A buffer tank for gel electrophoresis needs a wall at each end, which also carries the upper trough. Heights below count from this wall's lower edge.

- It stands on a 6 mm acrylic floor, between two acrylic long walls 127 mm apart. These seams are permanent and watertight.
- The trough's flange rests on its top edge at 235 mm, with up to about 15 N.
- A cooler's hose neck, 15 mm across, passes through at the middle of the width and must lie wholly below the top edge.
- Buffer reaches 179 mm, at 4 to 45 °C.
- The flange needs a seat at least 5 mm wide.

Yearly need: 3,000.

The hose neck is the only thing that breaks a plain rectangle of 127 x 235 mm. A U notch open at the top lets the cooler be lifted out with its hoses on; a closed hole would not. The notch is 16 mm wide and 16 mm deep, so the 15 mm neck sits below the rim. Its bottom is 219 mm up, 40 mm above the buffer. The round end has an 8 mm radius, which leaves no sharp corner to start a crack and suits a router cutter.

Cast acrylic cements to the neighbouring panels with the same solvent. At 6 mm thick the top edge gives the flange its seat. Buffer pressure at the foot, 0.00176 N/mm² over a 127 mm span, bends a strip to only 0.6 MPa. The edges are left square for the cement. The sheet is green.

The part in FreeCAD (millimetres):

```python
"""End wall."""

import FreeCAD as App
import Part
from FreeCAD import Vector

TANK_W = 139
TANK_H = 241
SHEET = 6
INNER_Y = TANK_W / 2 - SHEET
NOTCH_W, NOTCH_DEPTH = 16, 16  # for the hose necks of the cooling core

top = TANK_H - SHEET
r = NOTCH_W / 2
arc_y = top - NOTCH_DEPTH + r  # centre of the notch's round end

outline = Part.makePolygon([
    Vector(-r, arc_y, 0),
    Vector(-r, top, 0),
    Vector(-INNER_Y, top, 0),
    Vector(-INNER_Y, 0, 0),
    Vector(INNER_Y, 0, 0),
    Vector(INNER_Y, top, 0),
    Vector(r, top, 0),
    Vector(r, arc_y, 0),
])
notch_end = Part.Arc(
    Vector(r, arc_y, 0), Vector(0, top - NOTCH_DEPTH, 0), Vector(-r, arc_y, 0)
).toShape()

profile = Part.Face(Part.Wire(outline.Edges + [notch_end]))
result = profile.extrude(Vector(0, 0, SHEET))
Part.show(result)
```
